When a small tracked machine pulls, its travel gearbox tries to turn about the sprocket axle, and this part holds it to the chassis. The chassis offers a steel cross member, a tube 80 mm wide and 60 mm high with 4 mm walls. Measured from its front top edge, the axle lies 138 mm forward and 2 mm down, and an M12 threaded hole in a flat lug on the gearbox lies 85 mm forward and 137 mm up; the part lies against the lug's right face, square to the axle. The torque reaches 650 N m in either direction, in mud and constant shaking, and 400 are needed a year.

The hole is 149 mm from the axle, so the part must hold 650 / 0.149 = 4.4 kN, pushing or pulling. All of this acts in one plane, so a flat plate does the job: S235, 10 mm thick, laser-cut, and welded to the cross member.

The foot hooks over the member's edge, with 50 mm on top and 45 mm down the front. This locates the plate and gives weld on two faces. From there it rises straight to the lug and narrows from about 40 mm to 32 mm, as the bending fades towards the hole.

The worst section is just above the foot: 315 N m / (10 × 40² / 6 mm³) is about 118 MPa, or some 125 MPa with the direct pull, against a yield of 235. A 20 mm radius eases the inner corner there. The hole is 13.5 mm, so the M12 screw still finds its thread after welding.

CAD program (build123d, mm):

```python
"""Torque stay. The origin is on the sprocket axle, level with the lug's right face; X points forward, Y up and Z to the right."""

from math import atan2, cos, degrees, dist, radians, sin, tan
from build123d import *

SIDES = (1, -1)  # right, left
CLEAR = {3: 3.4, 4: 4.5, 5: 5.5, 6: 6.6, 8: 9, 10: 11, 12: 13.5, 16: 17.5}  # clearance holes, ISO 273


def polar(start, length, angle):
    return (start[0] + length * cos(radians(angle)), start[1] + length * sin(radians(angle)))


def bearing_to(a, b):
    return degrees(atan2(b[1] - a[1], b[0] - a[0]))


SPROCKET = (1028, 228)
BEAM_TOP = 170
RAIL = 60
DECK = BEAM_TOP + RAIL
CROSS_W = 80
FRONT_CROSS_Y = 850
MOUNT_T, TORQUE_EYE = 10, (-53, 139)


def peg(d, a, b):
    return Solid.make_cylinder(d / 2, dist(a, b), Plane(origin=a, z_dir=Vector(b) - Vector(a)))


def bores(d, points, z0, z1):
    add([peg(d, (*p, z0), (*p, z1)) for p in points], mode=Mode.SUBTRACT)


def outline(points):
    """A flat face through corners (x, y) or (x, y, radius)."""
    corners, ends, edges = [Vector(p[:2]) for p in points], [], []
    for p, a, b, c in zip(points, corners[-1:] + corners, corners, corners[1:] + corners[:1]):
        back, on, r = (a - b).normalized(), (c - b).normalized(), p[2] if len(p) > 2 else 0
        half = radians(back.get_angle(on)) / 2
        ends.append((b + back * r / tan(half), b + on * r / tan(half), r and b + (back + on).normalized() * (r / sin(half) - r)))
    for (first, last, middle), following in zip(ends, ends[1:] + ends[:1]):
        edges += [Edge.make_three_point_arc(first, middle, last)] if middle else []
        edges += [Edge.make_line(last, following[0])] if (last - following[0]).length > 1e-6 else []
    return Face(Wire(edges))


def raised(face, z0, z1, plane=Plane.XY, mode=Mode.ADD, taper=0):
    """Extrudes a flat face from z0 to z1 off the plane."""
    face = plane.offset(z0) * (face if face.normal_at().Z * (z1 - z0) > 0 else -face)
    extrude(face, abs(z1 - z0), taper=taper, mode=mode)


face, top = FRONT_CROSS_Y + CROSS_W / 2 - SPROCKET[0], DECK - SPROCKET[1]
lean = bearing_to((face - 20, top), TORQUE_EYE)
head = [(*polar(polar(TORQUE_EYE, 16, lean), s * 16, lean - 90), 15) for s in SIDES]
with BuildPart() as stay:
    raised(outline([(face - 50, top), (face, top), (face, top - 45), (face + 14, top - 45, 4), (face + 14, top + 14, 20), *head]), 0, MOUNT_T)
    bores(CLEAR[12], [TORQUE_EYE], 0, MOUNT_T)

result = stay.part
```
